A pool robot is lifted by a cross-piece between two arms, and we need that cross-piece, 8,000 a year. It also houses two floats that hold the handle up under water. Measured from its middle, each float is an oval 97.6 x 55.6 mm that runs from 56 to 213 mm, with its long side level. A groove 38 mm wide along its top leaves room for structure; the groove's floor is 7.9 mm above the float's axis as far as 105 mm, then climbs to 17.9 mm at 215 mm. The arms close both ends with caps: an oval socket in each, 103.6 x 61.6 mm at its mouth and 103.3 x 61.3 mm at its floor, takes the cross-piece from 203 to 215 mm. The arms' screw bosses meet the cross-piece at 203 mm, 39 mm below the float's axis and 12.5 mm either side of the middle, and take 3.5 mm screws driven from the inside. The full lift is 255 N upward in the middle, by one wet hand. It lives in sun and chlorinated water.

The lift bends this piece like a beam on two arms 406 mm apart: 255 x 406 / 4 = 25.9 N m in the middle. The hand needs a bar there, and the floats leave room for one only in their top grooves.

The grip is a channel 34 mm wide and 22 mm deep with a 3.6 mm top, 4 mm side walls and a rib down its middle, open below so that it moulds without a thick core. It sees 25 MPa and bows about 11 mm, acceptable for a short lift in ASA, which also stands the sun. The fingers pull on its lower edges, which would dig into a wet hand at 255 N if they were square. So these edges are rounded over the 108 mm between the float stops, by 1 mm on the walls and 0.8 mm on the middle rib, which is only 2 mm thick there.

From 105 to 215 mm an oval housing of 103 x 61 mm surrounds each float. Its thin wall, 1.5 mm at the mouth, is not asked to carry the lift: the grip's side walls run on through it as two spars, tapering to 11 mm deep as the groove gets shallower. Cross ribs stop the floats at 56 mm. A 3.2 mm lug at each end takes the arm's two screws.

CAD program (CadQuery, mm):

```python
"""Handle bridge. Its origin is in its middle, on the floats' axis; z runs along it and y is up."""

import math
import cadquery as cq

DRAFT = 0.6
OVAL_W = 103
OVAL_T = 61
HOUSING_Y = 105
CAP_Y = 203
HOUSING_END_Y = 215
GRIP_W, GRIP_T, GRIP_WALL, GRIP_RIBS, GRIP_RIB_T = 34, 22, 3.6, (68, 88), 1.7
SPAR_END_T = 12
ARM_SCREW_X, ARM_SCREW_DROP, ARM_LUG_T = 12.5, 39, 3.2
FLOAT_Y = 56


def both(half):
    """A symmetric outline from its right half."""
    return half + [(-x, y) for x, y in half[::-1]]


top = OVAL_T / 2
housing_length = HOUSING_END_Y - HOUSING_Y
grip_length = HOUSING_Y - FLOAT_Y + 1
grip = [(GRIP_W / 2 + 0.3, top - GRIP_T), (GRIP_W / 2 - 0.3, top)]
channel = [(GRIP_W / 2 - GRIP_WALL, top - GRIP_T), (GRIP_W / 2 - GRIP_WALL - 0.8, top - GRIP_WALL)]

# the housing, whose inside widens towards its open end
inset = 1.5 + housing_length * math.tan(math.radians(0.52))
housing = cq.Workplane("XY", origin=(0, 0, HOUSING_Y)).slot2D(OVAL_W, OVAL_T).extrude(housing_length)
inside = (
    cq.Workplane("XY", origin=(0, 0, HOUSING_Y))
    .slot2D(OVAL_W - 2 * inset, OVAL_T - 2 * inset)
    .workplane(offset=housing_length)
    .slot2D(OVAL_W - 3, OVAL_T - 3)
    .loft(ruled=True)
)
bridge = housing.cut(inside)

# the grip between the float stop and the housing
grip_outside = (
    cq.Workplane("XY", origin=(0, 0, FLOAT_Y - 1))
    .polyline(both(grip)).close()
    .extrude(grip_length)
    .edges("|Z and >Y").fillet(3)
)
grip_inside = (
    cq.Workplane("XY", origin=(0, 0, FLOAT_Y - 1))
    .polyline(both(channel)).close()
    .extrude(grip_length)
    .edges("|Z and >Y").fillet(1)
)
bridge = bridge.union(grip_outside.cut(grip_inside))

# the grip between the float stops, with its middle rib; the lower edges are rounded for the fingers
hold = (
    cq.Workplane("XY")
    .polyline(both([(1, top - GRIP_T), (1.2, top - GRIP_WALL), channel[1], channel[0], grip[0], grip[1]])).close()
    .extrude(FLOAT_Y - 1)
    .edges("|Z").filter(lambda e: abs(e.Center().x) > 5 and e.Center().y < top - 1).fillet(1)
    .edges("|Z").filter(lambda e: abs(e.Center().x) < 1.1).fillet(0.8)
    .edges("|Z and >Y").fillet(3)
)
bridge = bridge.union(hold)

# small ribs on the grip's sides, which guide the floats
side_ribs = (
    cq.Workplane("ZX", origin=(0, top - GRIP_T, 0))
    .pushPoints([(z, x) for x in (-GRIP_W / 2 - 0.2, GRIP_W / 2 + 0.2) for z in GRIP_RIBS])
    .rect(2.6, 2 * GRIP_RIB_T)
    .extrude(GRIP_T - 1.5, taper=DRAFT)
)
bridge = bridge.union(side_ribs)

# the grip's walls run on through the housing as two spars, and hand the load to the arm's cap; a rib under the grip stops the float
root = [
    (GRIP_W / 2 + 0.3, top - GRIP_T),
    (GRIP_W / 2 - 0.2, top - 1),
    (GRIP_W / 2 - GRIP_WALL - 0.9, top - 1),
    (GRIP_W / 2 - GRIP_WALL, top - GRIP_T),
]
tip = [
    (GRIP_W / 2 - 1, top - SPAR_END_T),
    (GRIP_W / 2 - 1, top - 1),
    (GRIP_W / 2 - 3.2, top - 1),
    (GRIP_W / 2 - 3.2, top - SPAR_END_T),
]
spar = (
    cq.Workplane("XY", origin=(0, 0, HOUSING_Y))
    .polyline(root).close()
    .workplane(offset=housing_length)
    .polyline(tip).close()
    .loft(ruled=True)
)
bridge = bridge.union(spar).union(spar.mirror("YZ"))
for z, depth in ((18, 14), (FLOAT_Y - 1, GRIP_T + 4), (HOUSING_Y - 1, GRIP_T)):
    rib = cq.Workplane("XZ", origin=(0, top - 2, z)).rect(GRIP_W - 3, 2).extrude(depth - 2, taper=DRAFT)
    bridge = bridge.union(rib)

# lug for the screws of the arm
lug = (
    cq.Workplane("XZ", origin=(0, 1 - top, CAP_Y - ARM_LUG_T / 2))
    .rect(2 * ARM_SCREW_X + 10, ARM_LUG_T)
    .extrude(ARM_SCREW_DROP + 4.5 + 1 - top, taper=DRAFT)
)
screw_holes = (
    cq.Workplane("XY", origin=(0, 0, CAP_Y - ARM_LUG_T))
    .pushPoints([(x, -ARM_SCREW_DROP) for x in (-ARM_SCREW_X, ARM_SCREW_X)])
    .circle(3.8 / 2)
    .extrude(ARM_LUG_T)
)
bridge = bridge.union(lug).cut(screw_holes)

# the middle rib runs on from the float stop to the housing
middle_rib = (
    cq.Workplane("XZ", origin=(0, top - 2, (FLOAT_Y + HOUSING_Y) / 2 - 1))
    .rect(2.4, HOUSING_Y - FLOAT_Y)
    .extrude(GRIP_T - 2, taper=DRAFT)
)
bridge = bridge.union(middle_rib)

result = bridge.mirror("XY", union=True)
```
